This is the middle reduction in the wheel drive of a small household robot: it takes torque from one gear and passes it to the next, slower one.

- It turns on a fixed 2 mm steel pin, between two seats 9.5 mm apart. Heights count from the lower seat.
- Driving pinion: PA6, module 0.6, 12 teeth, profile shift +0.3, axis 18.0 mm away, teeth from 3.7 to 9.3 mm.
- The wheel below that pinion reaches to 6.6 mm from this part's axis, up to 3.7 mm height.
- Driven gear, on the opposite side: PA6, module 0.8, 44 teeth, shift -0.3, axis 22.4 mm away, teeth from 0.2 to 4.7 mm.
- Room: 16 mm radius.
- Up to 330 rpm; 0.2 N·m when the motor stalls.
- Closed case, indoors.
- 100,000 a year.

The centre distances settle the teeth: 2 × 18.0 / 0.6 - 12 = 48 on the wheel, and 2 × 22.4 / 0.8 - 44 = 12 on the pinion. Both are moulded as one piece in acetal, which slides well on steel and wears little against nylon.

The pinion takes the lower end, since its 5.8 mm tip radius passes the neighbouring wheel at 6.6 mm. The 48-tooth wheel, 4 mm wide, sits above both obstacles.

At stall the pinion carries 0.2 / 0.0048 = 42 N. With a form factor of 0.3 that is 42 / (4.5 × 0.8 × 0.3) = 39 MPa, acceptable for a short stall. A shift of +0.3 keeps 12 teeth from being undercut.

The wheel is recessed to a 2 mm web, so it cools evenly and stays round. The 2.14 mm bore holds its size over the middle 2.8 mm and opens slightly to both ends, for the core pins.

The model, in CadQuery:

```python
"""Second gear, drawn upside down: z = 0 is the wheel's upper face, 9.3 mm above the lower seat, and z runs down to the pinion's end."""

import math
import cadquery as cq

WALL, DRAFT, LAND = 2, 0.6, 2.8
WHEEL_STAGES = [(0.5, 12, 44), (0.6, 12, 48), (0.8, 12, 44)]  # module, pinion, wheel: 53.8 to 1
SHIFT, BACKLASH, GEAR_PIN = 0.3, 0.12, 2
GEAR_Z = (2.2, 11.3)


def polar(r, angle):
    return r * math.cos(math.radians(angle)), r * math.sin(math.radians(angle))


def lean(height, draft):
    return height * math.tan(math.radians(draft))


def teeth(plane, module, count, shift, turn=0):
    """A 20 degree involute spur gear with a tooth at the angle turn."""
    pitch = module * count / 2
    base, tip, root = pitch * math.cos(math.radians(20)), pitch + module * (1 + shift), pitch - module * (1.25 - shift)
    involute = lambda r: math.tan(math.acos(min(base / r, 1))) - math.acos(min(base / r, 1))
    thick = module * (math.pi / 2 + 2 * shift * math.tan(math.radians(20))) - BACKLASH / 2
    half = lambda r: math.degrees(thick / 2 / pitch + involute(pitch) - involute(r))
    middle, step = (base + tip) / 2, 360 / count
    outline = plane.moveTo(*polar(root, turn - half(base)))
    for k in range(count):
        mid = turn + k * step
        outline = (
            outline.lineTo(*polar(base, mid - half(base)))
            .threePointArc(polar(middle, mid - half(middle)), polar(tip, mid - half(tip)))
            .lineTo(*polar(tip, mid + half(tip)))
            .threePointArc(polar(middle, mid + half(middle)), polar(base, mid + half(base)))
            .lineTo(*polar(root, mid + half(base)))
            .lineTo(*polar(root, mid + step - half(base)))
        )
    return outline.close()


def make_cluster(driven, driving, wheel_w, pinion_w, bore=GEAR_PIN + 0.14):
    """A wheel with the next stage's pinion, turning on a steel pin"""
    root = driven[0] * (driven[2] / 2 - 1.25 - SHIFT)
    height = wheel_w + pinion_w
    wheel = teeth(cq.Workplane("XY"), driven[0], driven[2], -SHIFT, 180 + 180 / driven[2]).extrude(wheel_w)
    pinion = teeth(cq.Workplane("XY").workplane(offset=wheel_w), driving[0], driving[1], SHIFT).extrude(pinion_w)

    depth = wheel_w - WALL
    outer, inner = root - 1.6, (1.3 * bore + 2) / 2
    recess = (
        cq.Workplane("XZ")
        .polyline([(inner, 0), (outer, 0), (outer - lean(depth, 1), depth), (inner + lean(depth, 1), depth)])
        .close()
        .revolve(360, (0, 0), (0, 1))
    )

    # The bore has its size over a land at mid-height and opens by the draft to both ends.
    low, high = (height - LAND) / 2, (height + LAND) / 2
    mouth = bore / 2 + lean(low, DRAFT)
    pin_hole = (
        cq.Workplane("XZ")
        .polyline([(0, 0), (mouth, 0), (bore / 2, low), (bore / 2, high), (mouth, height), (0, height)])
        .close()
        .revolve(360, (0, 0), (0, 1))
    )
    return wheel.cut(recess).union(pinion).cut(pin_hole)


result = make_cluster(*WHEEL_STAGES[1:], 4, GEAR_Z[1] - GEAR_Z[0] - 4)
```
